The deck of a warehouse robot lifts racks of 1,500 kg. They bear on two beams, 800 mm apart, that lie across it; the load may sit 150 mm off centre. From the centre and the top face of the slewing ring below: the ring is 468 mm across and takes eight M10 screws on a 425 mm circle; its inner collar, 347 mm across, stands 7 mm higher and doesn't turn. A camera looks up through the middle and needs 300 mm. The robot's roof, outside a 700 mm circle, lies 3 mm below the ring's face and must be cleared by 10 mm. An inductive switch, 2.5 mm below the face at a radius of 262 mm, 47 degrees forward of the left side, must find one mark per turn. Four M8 lifting eyes go in 201 mm across and 305 mm along from the centre. A rubber facing 5 mm thick is glued on top. Body outline: 820 × 1,150 mm. 500 a year.

Weight and stiffness pull against each other here. With the load 150 mm toward one end, one beam takes 10.1 kN. A 10 mm plate would average 131 MPa at the ring's edge, 166 mm from the beam. A hub 20 mm thick and 660 mm across brings that to about 50 MPa, and 55 MPa where the plate thins to 10 mm; peaks are higher. The thin border saves 10 kg and clears the roof by 13 mm.

The blank is laser-cut from 20 mm 6061-T6 plate, 770 × 1,030 mm with cut corners and bowed ends. A router drills it and thins it from below, leaving a 4 mm radius at the hub's edge.

Under the 300 mm opening the hub is bored to 356 mm, which frees the fixed collar. Spot faces 20 mm wide and 3 mm deep sink the M10 button heads, which are 5.5 mm high, so that they stay within the facing. A blind 20 mm hole from below is the switch's mark. The M8 holes are tapped for the eyes.

The part in FreeCAD (millimetres):

```python
"""Deck. 1500 kg on two beams 800 apart bend its ends down by 4 mm, at 75 MPa.

z = 0 is the underside of the thin border, 10 mm above the slewing ring's face. The front is toward -y, the left side at +x.
"""

import math
import FreeCAD as App
import Part
from FreeCAD import Vector

DECK_T = 10
DECK_CHAMFER = 1
DECK_HALF_WIDTH, DECK_SIDE_Y, DECK_CORNER, DECK_END_Y, DECK_CORNER_R = 385, 337, (330, 432), 515, 40
DECK_OPENING_D, DECK_BOLT_CIRCLE, DECK_HOLE_D, DECK_SPOT_DEPTH = 300, 425, 20, 3
DECK_HUB_D, DECK_HUB_BORE, DECK_HUB_T, DECK_HUB_R = 660, 356, 10, 4  # round the slewing ring the deck is twice as thick
EYE_HOLES = [(sx * 201, sy * 305) for sx in (1, -1) for sy in (1, -1)]
EYE_M = 8
HOME_ANGLE = -47
HOME_RADIUS = 262
CLEAR = {3: 3.4, 4: 4.5, 5: 5.5, 6: 6.6, 8: 9, 10: 11}


def polar(radius, degrees):
    return radius * math.cos(math.radians(degrees)), radius * math.sin(math.radians(degrees))


def bolt_circle(d, count):
    return [polar(d / 2, k * 360 / count) for k in range(count)]


def rounds(d, z0, z1, at=((0, 0),)):
    """Round bosses from z0 to z1."""
    return [Part.makeCylinder(d / 2, z1 - z0, Vector(x, y, z0)) for x, y in at]


def holes(shape, d, z0, z1, at=((0, 0),)):
    return shape.cut(rounds(d, z0, z1, at))


HOME_AT = polar(HOME_RADIUS, HOME_ANGLE)


def deck_outline():
    x, y = DECK_CORNER
    edges = []
    for s in (1, -1):
        points = [
            Vector(s * x, -s * y, 0),
            Vector(s * DECK_HALF_WIDTH, -s * DECK_SIDE_Y, 0),
            Vector(s * DECK_HALF_WIDTH, s * DECK_SIDE_Y, 0),
            Vector(s * x, s * y, 0),
        ]
        edges += [Part.LineSegment(a, b).toShape() for a, b in zip(points, points[1:])]
        edges.append(Part.Arc(points[-1], Vector(0, s * DECK_END_Y, 0), Vector(-s * x, s * y, 0)).toShape())
    return Part.Face(Part.Wire(edges))


deck = deck_outline().extrude(Vector(0, 0, DECK_T))
corners = [e for e in deck.Edges if abs(e.CenterOfMass.z - DECK_T / 2) < 0.01]
deck = deck.makeFillet(DECK_CORNER_R, corners)
deck = holes(deck, DECK_OPENING_D, 0, DECK_T)
rims = [e for e in deck.Edges if abs(e.CenterOfMass.z - DECK_T / 2) > DECK_T / 2 - 0.01]
deck = deck.makeChamfer(DECK_CHAMFER, rims)

hub = holes(rounds(DECK_HUB_D, -DECK_HUB_T, 0)[0], DECK_HUB_BORE, -DECK_HUB_T, 0)
deck = deck.fuse(hub).removeSplitter()
hub_edges = [
    e for e in deck.Edges
    if isinstance(e.Curve, Part.Circle)
    and abs(2 * e.Curve.Radius - DECK_HUB_D) < 0.01
    and abs(e.CenterOfMass.z) < 0.01
]
deck = deck.makeFillet(DECK_HUB_R, hub_edges)

deck = holes(deck, DECK_HOLE_D, -DECK_HUB_T, 0, [HOME_AT])  # the home switch finds this hole
deck = holes(deck, CLEAR[10], -DECK_HUB_T, DECK_T, bolt_circle(DECK_BOLT_CIRCLE, 8))
deck = holes(deck, DECK_HOLE_D, DECK_T - DECK_SPOT_DEPTH, DECK_T, bolt_circle(DECK_BOLT_CIRCLE, 8))
deck = holes(deck, EYE_M, 0, DECK_T, EYE_HOLES)

result = deck
Part.show(result)
```
